Design the core of a driven wheel that carries up to 79 kN at 20 rpm, or 88 for a moment, with 3800 N m of peak torque in either direction.

Outside, it takes a press-on polyurethane tyre, 400 mm across and 200 mm wide, whose steel band has a bore of 304.8 mm and is stretched on by about 0.2 mm. Inside, it is pressed on an axle seat of 100.08 mm, against a collar 110 mm across. A sleeve of the same diameter bears on the other face, 200 mm away. The key is 28 x 16 x 160 mm with rounded ends and sits 10 mm deep in the axle.

Floors are dusty and sometimes wet. Tyres will be replaced during the wheel's life. 120 a year.

Turned from solid steel, this core would weigh about 102 kg. Cast with a recess on each side it comes to about 68 kg, and 120 a year justify a pattern. I choose cast steel, sand cast, for the pressed fits at both rim and bore.

The hub is 170 mm across and the rim 22 mm thick at its edges, joined by a solid 40 mm web in the middle. The recesses have 3° of draft and 14 mm radii, so the pattern draws and the corners fill.

The seat is turned to 305 mm for the 0.2 mm of stretch. Its last 11 mm are relieved to 304 mm, which centres a new tyre before the press takes load.

At peak torque the key carries 3800 / 0.05 = 76 kN. Over 132 x 6 mm in the hub that is 96 MPa. Outside the keyway's corners 27 mm of hub remain.

The part in FreeCAD (millimetres):

```python
"""Drive wheel."""

import math
import FreeCAD as App
import Part
from FreeCAD import Vector

WHEEL_W = 200
CORE_D = 305
TYRE_LEAD = 11
HUB_D, RIM_BORE, WEB_T, CAST_DRAFT, CAST_R = 170, 261, 40, 3, 14
WHEEL_BORE = 100
WHEEL_KEY = (28, 16, 10)


def outline(corners):
    """A face through these corners; a corner's third number is its radius."""
    points = [Vector(c[0], 0, c[1]) for c in corners]
    stops = []
    for i, corner in enumerate(corners):
        p = points[i]
        if len(corner) == 2:
            stops.append([p])
            continue
        radius = corner[2]
        back = (points[i - 1] - p).normalize()
        ahead = (points[(i + 1) % len(points)] - p).normalize()
        half = back.getAngle(ahead) / 2
        reach = radius / math.tan(half)
        middle = p + (back + ahead).normalize() * (radius / math.sin(half) - radius)
        stops.append([p + back * reach, middle, p + ahead * reach])
    edges = []
    for a, b in zip(stops, stops[1:] + stops[:1]):
        if len(a) == 3:
            edges.append(Part.Arc(*a).toShape())
        edges.append(Part.LineSegment(a[-1], b[0]).toShape())
    return Part.Face(Part.Wire(edges))


def web_corners(side, width):
    """The cast recess on one side of a wheel, from the rim to the hub."""
    lean = (width - WEB_T) / 2 * math.tan(math.radians(CAST_DRAFT))
    return [
        (RIM_BORE / 2, side * width / 2),
        (RIM_BORE / 2 - lean, side * WEB_T / 2, CAST_R),
        (HUB_D / 2 + lean, side * WEB_T / 2, CAST_R),
        (HUB_D / 2, side * width / 2),
    ]


def tyre_seat(width):
    r, w = CORE_D / 2, width / 2
    return [(r, -w), (r, w - TYRE_LEAD - 2), (r - 0.5, w - TYRE_LEAD), (r - 0.5, w)]


def wheel_section(bore, width):
    """The core's section round a bore that is given from -z to +z."""
    return outline([*tyre_seat(width), *web_corners(1, width), *bore[::-1], *web_corners(-1, width)[::-1]])


def both_ends(half):
    return [(r, -z) for r, z in half[::-1]] + half


DRIVE_BORE = [(WHEEL_BORE / 2, WHEEL_W / 2 - 1), (WHEEL_BORE / 2 + 1, WHEEL_W / 2)]


def keyway_top(d, key):
    """How far a hub's keyway reaches from the axis."""
    return d / 2 + key[1] - key[2] + 0.4


section = wheel_section(both_ends(DRIVE_BORE), WHEEL_W)
core = section.revolve(Vector(0, 0, 0), Vector(0, 0, 1), 360)
wheel = Part.makeSolid(core.Shells[0])
keyway = Part.makeBox(
    keyway_top(WHEEL_BORE, WHEEL_KEY), WHEEL_KEY[0], WHEEL_W,
    Vector(0, -WHEEL_KEY[0] / 2, -WHEEL_W / 2),
)
wheel = wheel.cut(keyway).removeSplitter()

result = wheel
Part.show(result)
```
